A toy rover's upper body is locked to its chassis at the nose by one level hand-pulled pin, 4.78 mm thick, and this brick is the body's half of that lock. Take the middle of the lock hole as datum. Directly behind the brick, its face 4.1 mm back, stands a chassis beam 7.4 mm high and centred on the same pin; the body must rest on it with the holes in line while the pin is out. The body holds the brick on two 4.78 mm pins, 8 mm to either side of a point 15.7 mm above and 0.7 mm in front of the datum; these pins rise 4.85 degrees toward the front, and leave 8 mm between neighbours along them; those behind are 7.4 mm wide, one centred on each pin, with nothing between them. A snatch puts 20 N vertically on the lock hole. Holes follow the 8 mm brick system: 4.9 mm, counterbored 6.2 by 0.8. We need 30,000 a year, used indoors.

The two pin directions differ by 4.85 degrees, so one brick has to carry both. I use a T of ABS, injection moulded: a three-hole bar that leans with the body, and a leg whose faces stand square to the lock pin.

A hole at an angle to the mould's opening would need a slide. Instead the lock hole is 4.9 mm at its middle and widens by 0.3 mm toward each end, upward on one side and downward on the other. Two plain core pins then meet in the middle.

A heel 3 mm deep on the leg's back sits 3.75 mm above the hole's axis, just over the 3.7 mm half height of the chassis beam. It carries the body while the pin is out. A chamfer at the leg's tip leads it past that beam on closing.

Beside the hole about 15 mm² of plastic is left, so 20 N makes only 1.3 MPa. A further pin hole between bar and lock hole has no counterbore on the heel's side.

CAD program (build123d, mm):

```python
"""T beam. The 3 x 3 T beam at the nose. The faces of its leg stand square to the pin that locks it to the chassis. Its bar leans with the body.
The origin is the middle of the bar, with y up and z forward along the bar's pins; the middle of the lock hole lies at (0, -15.6, -2.1)"""

import math
from functools import cache
from build123d import *

PITCH = 8
HALF = PITCH / 2
BEAM_W = 7.4
BEAM_T = 7.8
HOLE, CBORE, CBORE_DEPTH = 4.9, 6.2, 0.8
LAND = BEAM_T / 2 - CBORE_DEPTH  # half the length of a hole between its counterbores
POCKET_W = 5.4
POCKET_ROUND = 7
POCKET_DEPTH = 0.8  # shallow, so that the thin rims round the holes fill
END_PLAY = 0.1
CROSS, CROSS_RIB, CROSS_GRIP = 4.84, 1.86, 4.72  # a cross hole clears its axle but for the ends of one arm, which pinch it: about 25 N to push
BEND = 53.13  # the 3-4-5 angle of bent beams
DRAFT, INSIDE_R = 0.6, 0.5
WHEEL_STEP = 64
BOX_AT = Vector(0, 12, 56)
BOX_L = 127.8
SOCKET_DEPTH = 7
TILT = 4.85  # nose up
BODY_HINGE = Vector(0, WHEEL_STEP, 60)
FRONT_Y = 16
REAR_Y = 160
FRONT_FRAME_Z = -48
LINK_KNEE_Z = -64
HINGE_IN_BODY = Vector(0, REAR_Y - PITCH * math.sin(math.radians(BEND)), LINK_KNEE_Z - PITCH * math.cos(math.radians(BEND)))
BODY_FRAME = Pos(BODY_HINGE) * Rot(X=-TILT) * Pos(-HINGE_IN_BODY)
NOSE_LOCK = BOX_AT + (0, -BOX_L / 2 - END_PLAY - 1.5 * PITCH, HALF)  # the T beam's lowest hole, through which a bush pin locks the body to the chassis
HEEL_OUT, HEEL_ROOT, HEEL_TIP = 3, 2.6, 2  # the body lies on this heel while the pin is out, with the holes in line
FRONT_GUIDE_ZS = (FRONT_FRAME_Z - 2 * PITCH, FRONT_FRAME_Z + 2 * PITCH)
X, Y, Z = Vector(1, 0, 0), Vector(0, 1, 0), Vector(0, 0, 1)


def at(origin, x, z):
    """A place whose own x and z point along the given directions."""
    return Location(Plane(origin=origin, x_dir=x, z_dir=z))


def along(origin, z):
    """A place for something round or cross-shaped, whose axis points along z."""
    return at(origin, Y if abs(z.X) > 0.5 else X, z)


def row(count, start=(0, 0), step=(PITCH, 0)):
    return [(start[0] + k * step[0], start[1] + k * step[1]) for k in range(count)]


def lean(height, angle=DRAFT):
    """How far a drafted wall leans over that height."""
    return height * math.tan(math.radians(angle))


def turned(points):
    """The solid that an outline of (radius, z) sweeps about z."""
    with BuildPart() as part:
        with BuildSketch(Plane.XZ):
            with BuildLine():
                Polyline(*points, close=True)
            make_face()
        revolve(axis=Axis.Z)
    return part.part


@cache
def pin_hole(thickness=BEAM_T):
    """A pin hole along z, counterbored from both faces and drafted from its middle."""
    r, c, land, reach = HOLE / 2, CBORE / 2, thickness / 2 - CBORE_DEPTH, thickness / 2 + END_PLAY
    half = [(r + lean(land), land), (c, land), (c + lean(reach - land), reach), (0, reach)]
    return turned([(r, -z) for r, z in half[::-1]] + [(r, 0)] + half)


@cache
def cross_socket():
    """A drafted cross hole that rises from z = 0, where it is tightest."""
    with BuildPart() as part:
        for arm, across in (((PITCH, CROSS_RIB), CROSS_GRIP), ((CROSS_RIB, PITCH), CROSS)):
            add(drafted(Plane.XY, *arm, SOCKET_DEPTH, inward=False))
            add(tapered(across, PITCH, 0), mode=Mode.INTERSECT)
    return part.part


@cache
def cross_hole():
    """A cross hole along z that is drafted from its middle."""
    with BuildPart() as part:
        with Locations(Location(), Rot(X=180)):
            add(cross_socket())
    return part.part


@cache
def pocket(thickness):
    """The coring between two holes, from both faces."""
    with BuildPart() as part:
        with BuildSketch(Plane.XY.offset(thickness / 2), Plane(Vector(0, 0, -thickness / 2), z_dir=-Z, x_dir=X)):
            Rectangle(PITCH, POCKET_W)
            with GridLocations(PITCH, 0, 2, 1):
                Circle(POCKET_ROUND / 2, mode=Mode.SUBTRACT)
        extrude(amount=-POCKET_DEPTH * min(thickness / BEAM_T, 1), taper=DRAFT)
    return part.part


def inside_corners(sketch, points):
    """The vertices of an outline that lie nearest to the points."""
    return [sketch.vertices().sort_by_distance(Vector(p))[0] for p in points]


def liftarm(holes, corners=(), crosses=(), thickness=BEAM_T):
    """A beam through a chain of holes, bent at the holes numbered in corners; those in crosses take an axle."""
    ends = [Vector(holes[k]) for k in (0, *corners, -1)]
    between = [(Vector(a), Vector(b)) for a, b in zip(holes, holes[1:])]
    with BuildPart() as part:
        with BuildSketch() as outline:
            for a, b in zip(ends, ends[1:]):
                SlotCenterPoint((a + b) / 2, b, BEAM_W) if a != b else Circle(BEAM_W / 2)
            for a, b, c in zip(ends, ends[1:], ends[2:]):
                fillet(inside_corners(outline, [b + ((a - b).normalized() + (c - b).normalized()).normalized() * BEAM_W * 0.7]), INSIDE_R)
        extrude(amount=thickness / 2, both=True, taper=DRAFT)
        with Locations(*[p for k, p in enumerate(holes) if k not in crosses]):
            add(pin_hole(thickness), mode=Mode.SUBTRACT)
        for k in crosses:
            a, b = between[min(k, len(between) - 1)]
            with Locations(at(holes[k], b - a, Z)):
                add(cross_hole(), mode=Mode.SUBTRACT)
        if between:
            with Locations(*[at((a + b) / 2, b - a, Z) for k, (a, b) in enumerate(between, 1) if k not in corners]):
                add(pocket(thickness), mode=Mode.SUBTRACT)
    return part.part


T_BEAM_AT = along((0, FRONT_Y + PITCH, FRONT_GUIDE_ZS[0]), -Y)  # the middle of its bar, in the body
T_LOCK = (BODY_FRAME * T_BEAM_AT).inverse() * along(NOSE_LOCK, -Y)  # its lowest hole, from there


def make_beam(holes):
    return liftarm(row(holes))


def lock_hole_half():
    """Half a pin hole along z, with its counterbore. It opens toward +y, so that its core pin draws at the body's lean"""
    with BuildPart() as part:
        for d, low, high in ((HOLE, 0, LAND), (CBORE, LAND, HALF)):
            for rise in (0, high - low):
                r, relief = d / 2 + lean(rise), lean(rise, TILT) / 2
                with BuildSketch(Plane((0, relief, low + rise), x_dir=Y, z_dir=Z)):
                    Ellipse(r + relief, r)
            loft(ruled=True)
    return part.part


def drafted(plane, width, length, height, radius=0.0, inward=True, angle=DRAFT):
    """A block that rises from the plane and narrows (or, not inward, widens) by the draft."""
    with BuildPart() as part:
        with BuildSketch(plane):
            RectangleRounded(width, length, radius) if radius else Rectangle(width, length)
        extrude(amount=height, taper=angle if inward else -angle)
    return part.part


def tapered(d, root, tip):
    """A round boss or core pin along z, d across at its tip and thicker toward its root."""
    return turned([(0, root), (d / 2 + lean(abs(tip - root)), root), (d / 2, tip), (0, tip)])


face, seat, root = BEAM_T / 2, (BEAM_W + END_PLAY) / 2, -(BEAM_W + CBORE) / 4
on_leg = lambda y, z: (T_LOCK * Pos(0, y, z)).position
end, upper = on_leg(0, face).Y, on_leg(PITCH, 0)
with BuildPart() as part:
    with BuildSketch():
        with Locations((0, end)):
            Circle(BEAM_W / 2)
            Rectangle(BEAM_W, root - end, align=(Align.CENTER, Align.MIN))
    extrude(amount=2 * PITCH, both=True, taper=DRAFT)
    with BuildSketch(Plane(T_LOCK * Plane.YZ.location)):  # the leg from the side: a lead-in at its tip, and the heel on its back
        lead_in = [(-BEAM_W / 2 - BEAM_T, face), (-BEAM_W / 2, -face)]
        heel = [(seat, -face), (seat, -face - HEEL_OUT), (seat + HEEL_TIP, -face - HEEL_OUT), (seat + HEEL_ROOT, -face)]
        Polygon(*lead_in, *heel, (2 * PITCH, -face), (2 * PITCH, face), align=None)
    extrude(amount=PITCH, both=True, mode=Mode.INTERSECT)
    with Locations(T_LOCK, T_LOCK * Rot(X=180)):
        add(lock_hole_half(), mode=Mode.SUBTRACT)
    with Locations((0, upper.Y)):  # no counterbore on the heel's side
        add([tapered(HOLE, s * 2 * PITCH, 0) for s in (-1, 1)] + [tapered(CBORE, PITCH, upper.Z + LAND)], mode=Mode.SUBTRACT)
    with Locations(at(on_leg(HALF, 2 * END_PLAY), Y, Z)):
        add(pocket(BEAM_T).solids().sort_by(Axis.Z)[-1], mode=Mode.SUBTRACT)
    with Locations((-PITCH, 0)):
        add(make_beam(3))
    fillet([part.edges().sort_by_distance((s * BEAM_W / 2, -BEAM_W / 2, z))[0] for s in (-1, 1) for z in (-1, 1)], INSIDE_R)

result = part.part
```
